This plate closes the top of a film carrier in a camera magazine and locates everything that turns or slides there; 200 are made a year. Seen from above, with x to the right of the optical axis and y behind the magazine's front face, in mm, it lies on a bridge (x −34 to 34, y 6.2 to 16.5) and takes roller journals of 2.96 mm at (−44, 10.2) and 3.96 mm at (55, 16.2), each loaded with up to 50 N, a fixed 4 mm spindle screw at (−60.5, 36), and 10 mm bush necks at (−21, 36) and (24.5, 36). A pawl under it slides 5 mm to the left on two 4 mm shoulders, from (60.5, 36) and (14, 21.5), a felt covers x 43 to 73, y 24 to 48 on top, and the magazine is clear from x −79 to 79 and y 5.5 to 58.

Most of the work is holding axes in place, so one flat plate does it all. I use 2.28 mm brass sheet: the journals run straight in reamed holes, and 50 N on 3 × 2.28 mm is only 7.3 MPa, so no bushes are needed there.

Laser cutting gives the outline and openings without tooling. The plate is then painted black, and the 3 and 4 mm bearing holes are reamed last: 0.02 mm of paint on their walls would take up all of the journals' 0.04 mm play.

Two slots, 4.3 mm wide, guide the pawl's shoulders. Their ends allow exactly 5 mm of travel, and the distance between them keeps the pawl from tilting. The bush holes are 10.3 mm, so the bushes can be lined up before they are tightened.

The outline reaches back to 49 mm at the right, where it carries the whole felt, and only to 45 mm elsewhere. Two M3 screws, 24 mm either side of the axis, hold the plate to the bridge.

CAD program (CadQuery, mm):

```python
"""Carrier top. Here y points forward from the magazine's front face, so the brief's y values are negative; z is up from the camera's underside."""

import cadquery as cq

CLEARANCE = {2: 2.4, 2.5: 2.9, 3: 3.4, 4: 4.5}  # ISO 273

HEIGHT = 120
AXIS = HEIGHT / 2
FILM_Y = -6
SHOULDER_D = 4
SEAM = -36
SUPPLY_X, RETAINER_X, TAKE_UP_X, BUTTON_X, BUTTON_TRAVEL = -60.5, -21, 24.5, 60.5, 5
CARRIER_T = 2.28
CARRIER_HALF = 46
PRESSURE_FACE = FILM_Y - 0.2
CARRIER_SCREWS = [(x, -11.5) for x in (-24, 24)]
IDLER_R = 4
METER_R = 10
IDLER, METER = (-44, PRESSURE_FACE - IDLER_R), (55, PRESSURE_FACE - METER_R)
GUIDE = (14, -21.5)

foot = AXIS + CARRIER_HALF
outline = [(-50, -6.3), (62, -6.3), (75, -22), (75, -49), (40, -49), (34, -45), (-69, -45), (-69, -28)]

result = (
    cq.Workplane("XY", origin=(0, 0, foot))
    .polyline(outline)
    .close()
    .extrude(CARRIER_T)
    .edges("|Z")
    .fillet(4)
    .faces(">Z")
    .workplane(origin=(0, 0, 0))
    .pushPoints([IDLER])
    .hole(3)
    .pushPoints([METER])
    .hole(4)
    .pushPoints(CARRIER_SCREWS)
    .hole(CLEARANCE[3])
    .pushPoints([(SUPPLY_X, SEAM)])
    .hole(CLEARANCE[4])
    .pushPoints([(RETAINER_X, SEAM), (TAKE_UP_X, SEAM)])
    .hole(10.3)
    .pushPoints([(x - BUTTON_TRAVEL / 2, y) for x, y in ((BUTTON_X, SEAM), GUIDE)])
    .slot2D(BUTTON_TRAVEL - 0.3 + SHOULDER_D + 0.3, SHOULDER_D + 0.3)
    .cutThruAll()
)
```
